A small camera on a quadcopter is tilted by hand and must then stay where it is put. Two of these bushes form its pivot, one each side.

- Inside: a flat trunnion, 4.2 x 1.5 mm, 3 mm long from its shoulder.
- Outside: a 6 mm round hole in a wall 1.5 mm thick.
- The gap between the trunnion's shoulder and the wall is 0.9 mm.
- In hard turns the camera loads the pair with 0.012 N m. The pivot must hold well above that, and fingers must still turn it.
- No play, and no side force on the thin wall.
- The bush mustn't work its way out.
- 6,000 a year.

Friction from a radial squeeze needs no screw and doesn't push the wall sideways, so I make the bush a soft sleeve. TPU of about 90 Shore A is springy enough to keep its grip and tough enough to be turned often.

The sleeve is 6.25 mm across, squeezed 0.25 mm in the hole. I estimate 0.12 to 0.24 N m for the pair, at least ten times the load, to be tested. The slot is 4.1 x 1.4 mm, 0.1 mm under the trunnion, so the two turn together.

An 8 mm flange, 0.8 mm thick, lies in the 0.9 mm gap and keeps the bush captive. At 3 mm overall it passes through the wall and ends flush with the trunnion. Chamfers ease both fits.

At this volume a simple two-plate mould pays. It parts between flange and sleeve, so no parting line crosses the rubbing surface.

The part in CadQuery (millimetres):

```python
"""Pivot bush."""

import cadquery as cq

THIN_T = 1.5  # the trunnion's thickness
LEAD_IN = 0.3
PIVOT_D = 6
TRUNNION_W = 4.2
BUSH_SQUEEZE, BUSH_GRIP = 0.25, 0.1  # over the hole's diameter, and under the trunnion's section
BUSH_FLANGE_D, BUSH_FLANGE_T = 8, 0.8  # captive between the trunnion's shoulder and the wall
BUSH_L, BUSH_LEAD_IN = 3, 0.4

bush = (
    cq.Workplane("XY")
    .circle((PIVOT_D + BUSH_SQUEEZE) / 2)
    .extrude(BUSH_L)
    .faces(">Z")
    .edges()
    .chamfer(BUSH_LEAD_IN)
    .union(cq.Workplane("XY").circle(BUSH_FLANGE_D / 2).extrude(BUSH_FLANGE_T))
    .cut(cq.Workplane("XY").rect(TRUNNION_W - BUSH_GRIP, THIN_T - BUSH_GRIP).extrude(BUSH_L))
    .faces("<Z")
    .edges("%LINE")
    .chamfer(LEAD_IN)
)

result = bush
```
